The hose must turn freely on the pool cleaner's head; this tube is the turning part. Stations run along its axis.

- Hose: push-on cuff, 38 mm bore, stopping at station 300 or above.
- Head: two washers, 49.4 x 53.9 mm, in a socket of 54.4 mm bore, with facing sides at stations 158.7 and 162.5. Above them a nut has a bore of 49.6 mm from station 164, and of 40.2 mm at its tip, stations 243 to 247.
- Wheel: hub from station 249 to 287.6, bore 40.2 narrowing to 39.6 mm, free to turn. Its three sprung fingers reach in to radius 18.3 over the last 3 mm.
- Drive sleeve: neck 44.1 mm across from a shoulder at station 159.5 up to station 169, with two barbs 8 mm wide to radius 22.8 at stations 163.5 to 168. Its nose carries a 38 x 2 O-ring on a 38.8 mm seat, stations 173.5 to 176.3, and runs on at about that size to station 178.
- Inner tube: 26.6 mm across, up to station 365, to be centred with a water gap round it.

Loads at station 320: 150 N pull, 100 N sideways. 30,000 a year.

It runs wet against plastic and carries the hose's load, so I choose acetal, a copolymer grade stabilised against sun and pool chlorine, injection moulded in halves that part through the axis, with one long core.

A 3 mm flange runs between the washers with 0.8 mm of end play. The tube also bears in the nut's tip with 0.2 mm of radial play. At 100 N sideways, the 73 mm from there to the load give 7.3 N m and about 2 MPa.

The hose end tapers from 39.2 mm at station 300 to 38.0 mm at 346, which stretches the cuff, then falls off as a lead. Below it, a groove takes the wheel's fingers: its square side carries their thrust, its 45 degree side lets a hand pull the wheel off.

The lower end widens into a cup for the drive sleeve, with two windows for the barbs. Its bore of about 41.9 mm squeezes the O-ring by some 22 per cent. Three ribs near the tip centre the inner tube and leave the gap open.

The part in build123d (millimetres):

```python
"""Outer tube. Its lower end, z = 0, lies at station 159.5; z runs toward the hose."""

import math
from build123d import *

socket_r = 27.2  # takes the nut's skirt and the swivel's washers
collar_top = 185
nut_length = 62
nut_skirt = 21
nut_bore_r = 24.8
washer_r, washer_t, tube_flange_t = (nut_bore_r - 0.1, socket_r - 0.25), 1.5, 3
tube_flange = collar_top - nut_skirt - washer_t - tube_flange_t
hose_d, spigot_root, spigot_knee, spigot_tip, spigot_tip_r = 38, 300, 346, 367, 16.6
spigot_r, tube_neck_r = hose_d / 2 + 0.6, 19
journal_r, journal_play = spigot_r + 0.3, 0.2  # at the nut's tip; under the wheel it narrows to the spigot's size
tube_bore_r, cup_r, cup_end = (16.8, 15.2), (22.3, nut_bore_r - 0.3), 186  # the cup at its lower end takes the sleeve's neck
sleeve_top = 178
barb_w = 8
barb_span = (163.5, 168)
inner_r = 13.3
gland_r, gland_span = (19.4, 20.95), (173.5, 176.3)
hub_station = collar_top + nut_length + 2
hub_length = 38.6
finger_lip = 3
catch = 0.7


def inset_points(points, inset):
    """The corners of a closed line, moved inward."""
    ring = [Vector(*p) for p in points]
    turn = math.copysign(1, sum(a.cross(b).Z for a, b in zip(ring, ring[1:] + ring[:1])))
    moved = []
    for before, here, after in zip(ring[-1:] + ring, ring, ring[1:] + ring[:1]):
        m, n = (Vector(0, 0, turn).cross(way.normalized()) for way in (here - before, after - here))
        moved.append(here + (m + n) * (inset / (1 + m.dot(n))))
    return moved


def outline(*runs, inset=0, on=Plane.XZ):
    """A face bounded by corners (tuples) and smooth runs (lists); one run alone closes on itself."""
    runs = [run if isinstance(run, list) else [run] for run in runs]
    points = list(dict.fromkeys(p for run in runs for p in run))
    place = dict(zip(points, inset_points(points, inset)))
    edges = [Edge.make_spline([place[p] for p in run], periodic=len(runs) == 1) for run in runs if len(run) > 1]
    if len(runs) > 1:
        edges += [Edge.make_line(place[a[-1]], place[b[0]]) for a, b in zip(runs, runs[1:] + runs[:1]) if a[-1] != b[0]]
    return on * Face(Wire(edges))


def rib_sections(*rows, turn=0):
    """Sections of a radial rib or slot, from rows of height, inner and outer radius, and half thickness."""
    return [outline((r0, -t), (r1, -t), (r1, t), (r0, t), on=Plane.XY.offset(z)).rotate(Axis.Z, turn) for z, r0, r1, t in rows]


flange_top, tip = tube_flange + tube_flange_t, spigot_tip - tube_flange
groove_r, groove = tube_neck_r - catch - journal_play, (hub_station + hub_length - finger_lip - 0.2, hub_station + hub_length - catch - 0.3)
cup = [(washer_r[1] - 0.1, tube_flange), (washer_r[1] - 0.1, flange_top - 0.03), (cup_r[1], flange_top), (cup_r[1], gland_span[0] - 2.5), (gland_r[1] + 2.15, sleeve_top), (tube_bore_r[0] + 2.1, cup_end + 2), (18.5, hub_station - 14)]
# The wheel's fingers run in the groove: its square side takes their thrust, its 45 degree side lets them go
stem = [(journal_r, hub_station - 10), (journal_r, hub_station), (spigot_r, groove[0] - 0.03), (groove_r, groove[0]), (groove_r, groove[1]), (tube_neck_r, groove[1] + tube_neck_r - groove_r)]
spigot = [(tube_neck_r, spigot_root - 2), (spigot_r, spigot_root), (hose_d / 2, spigot_knee), (spigot_tip_r, spigot_tip - 0.4), (spigot_tip_r - 0.4, spigot_tip)]
bore = [(tube_bore_r[1], spigot_tip), (tube_bore_r[0], cup_end), (gland_r[0] + 0.2, sleeve_top + 0.5), (gland_r[0] + 0.25, gland_span[1]), (gland_r[1], gland_span[1]), (gland_r[1] + 0.03, gland_span[0] - 0.5),
        (cup_r[0] - 0.1, gland_span[0] - 3.5), (cup_r[0], tube_flange + 1), (cup_r[0] + 0.6, tube_flange)]
with BuildPart() as tube:
    revolve(outline(*[(r, s - tube_flange) for r, s in cup + stem + spigot + bore]), Axis.Z)
    # Windows for the sleeve's barbs
    with BuildSketch(Plane.XZ):
        with Locations((0, sum(barb_span) / 2 - tube_flange)):
            Rectangle(barb_w + 0.6, barb_span[1] - barb_span[0] + 0.3)
    extrude(amount=30, both=True, mode=Mode.SUBTRACT)
    # Three ribs centre the inner tube and leave the gap round it open
    for angle in (0, 120, 240):
        loft(rib_sections((tip - 36, tube_bore_r[1] + 0.4, 16, 0.55), (tip - 24, inner_r + 0.4, 16, 0.7), (tip, inner_r + 0.12, 16, 0.95), turn=angle), ruled=True)

result = tube.part
```
